- This part supports a sliding gearmotor plate on a robot's chassis rail, and holds it once the belt is tight.
- Datum: the rail's top face, on its centre line, at the middle of the slide's travel.
- Rail: steel tube 25 mm wide, with rounded corners, running fore and aft.
- Slide: its underside runs 6 mm above the datum. Two M6 bolts come down through its slots, 35 mm ahead of and behind the datum and 20 mm inboard.
- A floor board lies 40 mm below the rail's top.
- Belt pull on the gearmotor: 341 N rearward and 209 N down, acting 92 mm outboard and 82 mm up.
- The bolts are loosened whenever the belt is adjusted.
- Needed: two a year.

The 6 mm between rail and slide sets the thickness, so a piece of 40 × 6 flat bar, sawn 110 mm long and welded to the rail, does the job.

The bolts stand 7.5 mm clear of the rail's inner face, measured to their axes. The bar therefore reaches 27.5 mm inboard, while its outer edge is flush with the rail's side. The bolt ends pass down beside the rail.

Nuts would have to be held in the 40 mm above the floor board, so I tap the bar M6 and the bolts turn from above. The belt's downward pull tips the slide over the bar's outer edge: 209 × 79.5 / 32.5 = 511 N, shared by two bolts, which 6 mm of steel thread holds easily. The holes are tapped after welding, so that heat and spatter cannot spoil them. The bar runs on 20 mm past each bolt.

The part in FreeCAD (millimetres):

```python
"""Motor shelf.

The origin is the bar's centre, 3 mm above the brief's datum and 7.5 mm inboard of it. x runs along the rail, and y points outboard.
"""

import FreeCAD as App
import Part
from FreeCAD import Vector

SIDES = (-1, 1)  # toward the bar's two ends
GEARBOX_Y = 178
TUBE = 25
RAIL_Y = 140
BAR_W = 40
BAR_T = 6
SLOT_PITCH = 70
SLOT_Y = -58
SHELF_L = 110
SHELF_Y = RAIL_Y + (TUBE - BAR_W) / 2
SHELF_TAPS = [(end * SLOT_PITCH / 2, GEARBOX_Y + SLOT_Y - SHELF_Y) for end in SIDES]
BATTEN = 25


def holes(d, *spots):
    """Through holes along z."""
    return [Part.makeCylinder(d / 2, 2 * BATTEN, Vector(x, y, -BATTEN)) for x, y in spots]


def tapped_bar(start, end, *spots):
    """Flat bar along x, tapped M6."""
    bar = Part.makeBox(end - start, BAR_W, BAR_T, Vector(start, -BAR_W / 2, -BAR_T / 2))
    return bar.cut(holes(6, *spots))


result = tapped_bar(-SHELF_L / 2, SHELF_L / 2, *SHELF_TAPS)
Part.show(result)
```
